Needed: the lid of a tracked chassis's side frame, which also positions its plates for welding. X runs forward from midway between the axles, Y outboard from the frame's middle, in mm. The underside is 100 above the axles.

- Side plates: 6 thick, outer faces at Y ±88, 30 mm tabs at X −300, 20, 340.
- Walls: 6 thick at X −329, −257.5, −132.5, 157.5, 282.5, and one 20 thick at 52; 30 mm tabs at Y ±45.
- Motor plate: Y −88 to −73, running back past the motor axis at X −528, tab at −440. This part takes 460 Nm of its sideways bending.
- A skid's 30 × 20 tab at X 100.
- The idler, 304 across and 25 wide, runs back to X 478.
- The sprocket, 340 across with teeth 22 wide about Y 0, turns at X −528, beside this part.
- A cover, 82 × 140, centred at (−49, −15), closes an opening; M8 screws at (−17, −50) and (−81, 43).
- 1,000 a year, half for each hand.

One laser-cut sheet of 8 mm S355 can hold every slot in true position, so the frame needs little jigging. Slots are 0.3 mm larger than the tabs, which are plug welded in them. The plate is 190 mm wide and stands 7 mm over each side plate, a ledge for the outer weld.

At the rear a tail 62 mm wide runs on to X −565 above the motor plate and stiffens it sideways. Its inner edge, at Y −33, stays 22 mm clear of the sprocket's teeth, which at this height reach forward only to X −391, behind the plate's full width. Even with the motor plate's slot left unfilled, 460 Nm gives about 150 MPa there.

At the front a slot 36 mm wide reaches back to X 355. The idler's rim comes to 363 at this height, so 8 mm stays free.

The hatch is 40 × 80 mm, with two M8 threads drilled in a jig. Outline and hatch are chamfered on both faces, so the same part turned over serves the other side.

The part in CadQuery (millimetres):

```python
"""Top plate. Y points outboard. The tail stiffens the motor plate; the slot clears the idler when it is run back."""

import cadquery as cq

SIDES = (-1, 1)
FRAME_HALF, PLATE_T = 88, 6
PLATE_REAR = -332
STEP_X = 400
TOP_T, TOP_OVERHANG, TOP_TAIL, TAIL_W = 8, 7, -565, 62
TOP_HALF = FRAME_HALF + TOP_OVERHANG
TOP_REAR = PLATE_REAR - 10
IDLER_SLOT_X, IDLER_SLOT_W = 355, 36
COVER_X = -49
COVER_U = -15
COVER_SCREWS = ((32, -35), (-32, 58))  # both clear of the track's guide horns, which pass above within 29 of the middle
HATCH_L, HATCH_W = 40, 80
MOTOR_PLATE_T = 15
WALL_T = 6
BULKHEAD_T = 20
TAB_L, TAB_PLAY, WALL_TAB_U = 30, 0.3, 45  # walls, plates and skid stand by tabs in slots of the top plate, and are plug welded there
PLATE_TAB_XS, MOTOR_TAB_X = (-300, 20, 340), -440
SKID_X = 100
SKID_T = 20
EDGE_BREAK = 0.5  # on the edges of outline and hatch, for hands and paint
BEAM = 130
BEAM_WALL = 5
BEAM_XS = (-195, 220)
WEB_XS = [x + k * (BEAM - BEAM_WALL) / 2 for x in BEAM_XS for k in SIDES]  # a wall stands behind each web of the two crossbeams that join the side frames
REAR_WALL_XS, CROSS_WALL_XS, FRONT_WALL_X = (PLATE_REAR + WALL_T / 2, WEB_XS[0]), WEB_XS[1:3], WEB_XS[3]
TONGUE_W = 59
REAR_ROLLER_X, FRONT_ROLLER_X = WEB_XS[0] - (WALL_T + TONGUE_W) / 2, WEB_XS[3] + (WALL_T + TONGUE_W) / 2
ROLLER_XS = (REAR_ROLLER_X, (REAR_ROLLER_X + FRONT_ROLLER_X) / 2, FRONT_ROLLER_X)
BULKHEAD_X = ROLLER_XS[1] + TONGUE_W / 2

tail, slot = TAIL_W - TOP_HALF, IDLER_SLOT_W / 2
points = [(TOP_TAIL, -TOP_HALF), (STEP_X, -TOP_HALF), (STEP_X, -slot), (IDLER_SLOT_X, -slot), (IDLER_SLOT_X, slot), (STEP_X, slot),
          (STEP_X, TOP_HALF), (TOP_REAR, TOP_HALF), (TOP_REAR, tail), (TOP_TAIL, tail)]
radii = {0: 3, 1: 3, 3: 10, 4: 10, 6: 3, 7: 3, 8: 40, 9: 20}
walls = [*((x, WALL_T) for x in (*REAR_WALL_XS, *CROSS_WALL_XS, FRONT_WALL_X)), (BULKHEAD_X + BULKHEAD_T / 2, BULKHEAD_T)]
slots = [*((x, k * WALL_TAB_U, t, TAB_L) for x, t in walls for k in SIDES),
         *((x, k * (FRAME_HALF - PLATE_T / 2), TAB_L, PLATE_T) for x in PLATE_TAB_XS for k in SIDES),
         (MOTOR_TAB_X, MOTOR_PLATE_T / 2 - FRAME_HALF, TAB_L, MOTOR_PLATE_T), (SKID_X, 0, TAB_L, SKID_T)]

piece = cq.Workplane("XY").polyline(points).close().extrude(TOP_T)
for k, r in radii.items():
    piece = piece.edges(cq.selectors.NearestToPointSelector((*points[k], TOP_T / 2))).fillet(r)

cover = cq.Workplane("XY", origin=(COVER_X, COVER_U, 0))
piece = piece.cut(cover.slot2D(HATCH_W, HATCH_L, 90).extrude(TOP_T))
piece = piece.faces("|Z").edges().chamfer(EDGE_BREAK)  # outline and hatch

screws = cq.Workplane("XY", origin=(COVER_X, COVER_U, 0)).pushPoints(COVER_SCREWS).circle(8 / 2).extrude(TOP_T)
piece = piece.cut(screws)
for x, u, along, over in slots:
    piece = piece.cut(cq.Workplane("XY").moveTo(x, u).rect(along + TAB_PLAY, over + TAB_PLAY).extrude(TOP_T))

result = piece
```
